- Drives the carriage belt of a linear axis, which must move 100 mm for each turn.
- Belt: GT profile, 5 mm pitch, 25 wide. Peak thrust 451 N, reversing; both runs together pull 1,000 N.
- Shaft seat: 17.02 diameter and 27 long, with a 5 x 5 x 20 round-ended key that stands 2 proud.
- Separate steel flanges, 36 in diameter, butt against both ends.
- It stays on the shaft for life.
- Dry, indoors. Make 600 a year.

100 mm a turn at 5 mm pitch is 20 teeth, 31.8 mm at the pitch line. Toothed 6061 bar already has the section, so the pulley is sawn off, bored in a collet that grips the teeth, broached and anodised.

The bore is 17, which gives 0.02 of press on the shaft. That centres the pulley and takes out play; the key takes the torque. Peak torque is 451 N × 15.9 mm = 7.2 N m, or 845 N at the shaft's surface. On the key's straight 15 mm, 2 high, the aluminium sees 28 MPa.

The keyway lies under a tooth, not under a groove, and 2.4 mm of metal is left between it and the nearest grooves. At 27 long the teeth give the belt 1 mm on each side. Both ends are plain and square for the flanges.

CAD program (CadQuery, mm):

```python
"""Drive pulley."""

import math
import cadquery as cq


class LONG_BELT:  # 5GT
    pitch = 5
    cord = 0.57
    tooth = 1.93
    crown = 1.44
    flank = 2.54
    offset = 1.03
    tip = 0.5


DRIVE_TEETH = 20
GROOVE_PLAY = 0.05  # all round the belt's tooth
PULLEY_W = 27
DRIVE_BORE = 17
KEY_W = 5
KEYWAY_DEPTH = 2.3
MOUTH = 0.3


def pitch_radius(belt, teeth):
    return teeth * belt.pitch / (2 * math.pi)


def rim_d(belt, teeth):
    return round(2 * (pitch_radius(belt, teeth) - belt.cord), 2)


def tooth_outline(belt, play=0):
    """The GT tooth as three arcs, flank, crown and flank, each by three points (along the belt, down from its land)."""
    slope = math.acos(belt.offset / (belt.flank - belt.crown))
    centre, radius = belt.tooth - belt.crown - (belt.flank - belt.crown) * math.sin(slope), belt.flank + play
    flank = [(belt.offset - radius * math.cos(a), centre + radius * math.sin(a)) for a in (-math.asin(centre / radius), slope / 2, slope)]
    other = [(-along, down) for along, down in reversed(flank)]
    return [flank, [flank[-1], (0, belt.tooth + play), other[0]], other]


def toothed_bar(belt, teeth, width):
    """Toothed bar with GT grooves and rounded tips; a tooth stands on +X."""
    rim, half = rim_d(belt, teeth) / 2, 180 / teeth
    arcs = [[(rim - down, along) for along, down in arc] for arc in tooth_outline(belt, GROOVE_PLAY)]
    base = cq.Workplane("XY", origin=(0, 0, -width / 2))

    groove = base.moveTo(*arcs[0][0])
    for _, middle, end in arcs:
        groove = groove.threePointArc(middle, end)
    groove = groove.lineTo(rim + belt.tooth, 0).close().extrude(width).val()
    grooves = cq.Workplane("XY").polarArray(0, half, 360, teeth).eachpoint(lambda at: groove.moved(at))

    return (
        base.circle(rim)
        .extrude(width)
        .rotate((0, 0, 0), (0, 0, 1), half)
        .cut(grooves)
        .edges("|Z")
        .filter(lambda e: math.hypot(e.Center().x, e.Center().y) > rim - 0.01)
        .fillet(belt.tip)
    )


result = (
    toothed_bar(LONG_BELT, DRIVE_TEETH, PULLEY_W)
    .faces(">Z")
    .workplane(origin=(0, 0, 0))
    .hole(DRIVE_BORE)
    .edges("%CIRCLE")
    .filter(lambda e: abs(e.radius() - DRIVE_BORE / 2) < 1e-3)
    .chamfer(MOUTH)
    .cut(cq.Workplane("XY").box(DRIVE_BORE / 2 + KEYWAY_DEPTH, KEY_W, PULLEY_W, centered=(False, True, True)))
)
```
